To lock a slewing column, four screws are wound down by spanner until their pads press on a steel deck with 4 kN each. Heights count from the deck. The pad is 85 mm high with an 18 mm bore, and it stays on the screw. The fixed nut is threaded M24 and reaches from 135 to 215 mm. A platform beside it tops out at 255 mm, and the spanner must work above that. The screw must rise 50 mm, and a carriage can come down to 380 mm overhead. A push on the machine also loads each pad sideways with 575 N. 160 screws are needed a year, for use in a dusty workshop.

The nut fixes the M24 thread, and the side load is checked against it. That load acts at the deck, 135 mm below the nut, and bends the screw with 78 N m. On the M24 root of 20.3 mm that is 95 MPa. An M16 would see about 320 MPa, close to the yield of plain C45.

The screw is turned from C45 bar. Below the thread is a spigot 25 mm long and 0.04 mm over the pad's bore, so the pad is pressed on and the shoulder takes the thrust.

Above the pad the screw is 235 mm long. Its top stands at 320 mm when locked and at 370 mm when raised, 10 mm under the carriage. The last 22 mm are turned down to 18 mm and milled to a 14 mm square, which starts well above the platform.

The model, in OpenSCAD:

```openscad
// Jack screw. z = 0 is the shoulder on top of the pad, 85 mm above the deck when locked.

$fn = 96;

JACK_M = 24;
JACK_L = 235;
JACK_SQUARE = 14;
JACK_SQUARE_L = 22;
JACK_SPIGOT = 18;
JACK_SPIGOT_L = 25;

r = JACK_M / 2;
spigot = JACK_SPIGOT / 2 + 0.02;  // the spigot is 0.04 tight in the pad
neck = 9;
top = JACK_L - JACK_SQUARE_L;

module screw() {
    difference() {
        rotate_extrude()
            polygon([
                [0, -JACK_SPIGOT_L], [spigot - 1, -JACK_SPIGOT_L], [spigot, 2 - JACK_SPIGOT_L],
                [spigot, 0], [r - 1.5, 0], [r, 1.5],
                [r, top - 2], [r - 2, top], [neck, top],
                [neck, JACK_L - 1], [neck - 1, JACK_L], [0, JACK_L]
            ]);

        // square for the spanner
        translate([0, 0, top + 1])
            linear_extrude(height = JACK_SQUARE_L)
                difference() {
                    circle(r);
                    square(JACK_SQUARE, center = true);
                }
    }
}

screw();
```
